- Closes the open end of a landing skid, so that soil and water stay out and the raw tube edge can't cut anyone.
- Skid: round aluminium tube, 31.75 mm outside and 29.35 mm inside, painted; straight for 68 mm from its mouth.
- It may knock against stones on landing, and it must not come out through vibration.
- Nothing may stand out beyond the tube's outside diameter, where it would catch in grass.
- Outdoors, with splashes of kerosene.
- Twenty a year.

Twenty a year don't pay for a mould, so I turn the cap from PA6 bar. Nylon takes knocks without denting and isn't harmed by kerosene.

The plug is 29.0 mm in diameter. That leaves 0.35 mm on the diameter for adhesive and for a little paint in the tube's mouth. It reaches 12 mm in, which gives a bond area of about 1,090 mm² and keeps the cap straight.

The head is 3 mm thick and 31.75 mm across, the same as the tube. It leaves no step to catch in grass. It covers the cut edge except for the outermost 0.3 mm, where the chamfer on the head's rim leaves a small groove against the tube. Let the adhesive that squeezes out fill this groove all round and wipe it flush, so that no raw edge stays bare. The piece stays solid: boring it out would save a few grams and add an operation. Small 0.3 mm chamfers break the outer edges and help the plug in.

CAD program (build123d, mm):

```python
"""Skid cap."""

from collections import namedtuple
from build123d import *

PITCH = {2: 0.4, 3: 0.5, 4: 0.7, 5: 0.8, 6: 1, 8: 1, 12: 0.5, 24: 1.5}  # fine from M8 up
EDGE = 0.3
REAM_ROOM = 0.6  # drilled beyond a blind reamed hole
LIGHT_WALL = 1.2
Turned = namedtuple("Turned", "outside bore grooves")


def contour(start, steps, lead):
    """(radius, z) along steps of (diameter, end), with the corners that stand out chamfered by lead."""
    points = []
    for k, (d, end) in enumerate(steps):
        free = [not 0 <= j < len(steps) or (steps[j][0] - d) * lead > 0 for j in (k - 1, k + 1)]
        points += [(d / 2 + lead, start), (d / 2, start + abs(lead))] if free[0] else [(d / 2, start)]
        points += [(d / 2, end - abs(lead)), (d / 2 + lead, end)] if free[1] else [(d / 2, end)]
        start = end
    return points


def turned(start, outside, bore=(), grooves=()):
    """A round piece along z: outside and bore as (diameter, end), grooves as (diameter, from, to)."""
    return Turned(contour(start, outside, -EDGE), contour(start, bore, EDGE), grooves)


SKID_D = 31.75
SKID_CAP = turned(-12, [(SKID_D - 2 * LIGHT_WALL - 0.35, 0), (SKID_D, 3)])


def facing(way, at=(0, 0, 0), x=None):
    """A place whose z points along way."""
    return Location(Plane(origin=at, x_dir=x, z_dir=way))


def rod(at, along, d, length, mode=Mode.ADD):
    with Locations(facing(along, at)):
        Cylinder(d / 2, length, align=(Align.CENTER, Align.CENTER, Align.MIN), mode=mode)


def drill(holes):
    for h in holes:
        rod(h.at, h.along, h.tap or h.d, h.depth, Mode.SUBTRACT)
        if h.tap and not h.through:
            rod(h.at, h.along, h.d, h.depth + 2 * PITCH[h.tap], Mode.SUBTRACT)
        if h.ream and not h.through:
            rod(h.at, h.along, h.d - 0.2, h.depth + REAM_ROOM, Mode.SUBTRACT)
        if h.sink:
            with Locations(facing(h.along, h.at)):
                Cone(h.sink / 2, 0, h.sink / 2, align=(Align.CENTER, Align.CENTER, Align.MIN), mode=Mode.SUBTRACT)


def half_section(points):
    with BuildSketch(Plane.XZ) as section:
        Polygon(*points, align=None)
    return section.sketch


def turn(shape):
    ends = [(0, shape.outside[-1][1]), (0, shape.outside[0][1])]
    revolve(half_section(shape.outside + (shape.bore[::-1] or ends)), Axis.Z)
    for d, start, end in shape.grooves:
        revolve(half_section([(d / 2, start), (d, start), (d, end), (d / 2, end)]), Axis.Z, mode=Mode.SUBTRACT)


shape = SKID_CAP
holes = ()

with BuildPart() as part:
    turn(shape)
    drill(holes)

result = part.part
```
